- Needed: the piece that carries a sealant cartridge in a caulk gun and ties the gun's two ends together. 500,000 a year.
- Positions are measured forward from the back face of the rear cup, on the barrel's axis.
- Cartridge: 47 to 50 mm across, 215 mm long, laid in from above.
- Rear cup: 52.4 mm bore, inner corner ending at 3 mm, mouth at 15 mm.
- Front cap: the same bore, mouth at 217 mm, inner corner ending at 226 mm.
- A rivet's set tail, 4.5 mm across and 0.7 mm high, stands inward from the cap's wall at the very bottom, at 221.5 mm. The cartridge must not ride on it.
- A stowed wire lies underneath from 135 to 221 mm, its top 27.9 mm below the axis.
- Load: the cartridge pushes the front cap forward with 380 N on the axis, and this part holds it back.
- The finished gun may weigh only 550 g, so mass counts.

Loading from above rules out a closed tube, and a half round weighs about half as much. I press it from 0.8 mm DC01 and powder coat it.

The bore is 50.8 mm, so a 50 mm cartridge drops in, and the outside fits the cups' 52.4 mm. At 223 mm long it runs from one cup's corner to the other's. The edges stop 2 mm below the axis, so the pressing has no undercut and lifts off its punch.

The 380 N acts about 17 mm above the section's centroid. The free edges see 6 MPa direct and 30 MPa of bending, which leaves plenty in hand.

Three outward ribs stiffen the thin shell against spreading. They stand 1.6 mm high, 27.8 mm from the axis, and just clear the stowed wire.

A 5.5 mm hole swallows the rivet's tail. There is one at each end, so the piece can be welded in either way round.

CAD program (CadQuery, mm):

```python
"""Cradle.

The barrel's axis lies on x; x = 0 is the back face of the rear cup, forward is -x and up is +y.
"""

import cadquery as cq

BORE = 50.8
BARREL_L = 229
SHELL_T = 0.8
CRADLE_EDGE = -2
RIB_PITCH, RIB_H, RIB_W, RIB_R = 76.5, 1.9, 8, 3
CUP_CORNER = 3
EYE_X = 7.5 - BARREL_L
TAIL_ROOM = 5.5
CRADLE_R = BORE / 2 + SHELL_T
CRADLE_L = BARREL_L - 2 * CUP_CORNER
CRADLE_HOLES = (EYE_X, -BARREL_L - EYE_X)  # one at each end, so that it goes in either way

RIBS = [
    (-BARREL_L / 2 + k * RIB_PITCH + side * RIB_W / 2, CRADLE_R + RIB_H * (side == 0))
    for k in (-1, 0, 1)
    for side in (-1, 0, 1)
]
CRADLE_SKIN = [(-BARREL_L - 5, CRADLE_R), *RIBS, (5, CRADLE_R)]

# half section down to the axis, hollowed to the wall; the trim below leaves only the ribbed skin
section = (
    cq.Sketch()
    .polygon([(-BARREL_L - 5, 0), *CRADLE_SKIN, (5, 0), (-BARREL_L - 5, 0)])
    .vertices("not(<X or >X)")
    .fillet(RIB_R)
    .reset()
    .wires()
    .offset(-SHELL_T, mode="s")
    .reset()
)

trim = cq.Workplane("XY").box(CRADLE_L, BORE, 2 * BORE).translate((-BARREL_L / 2, CRADLE_EDGE - BORE / 2, 0))

holes = (
    cq.Workplane("XZ")
    .pushPoints([(x, 0) for x in CRADLE_HOLES])
    .circle(TAIL_ROOM / 2)
    .extrude(BORE)
)

cradle = (
    cq.Workplane("XY")
    .placeSketch(section)
    .revolve(360, (0, 0, 0), (1, 0, 0))
    .intersect(trim)
    .cut(holes)
)

result = cradle
```
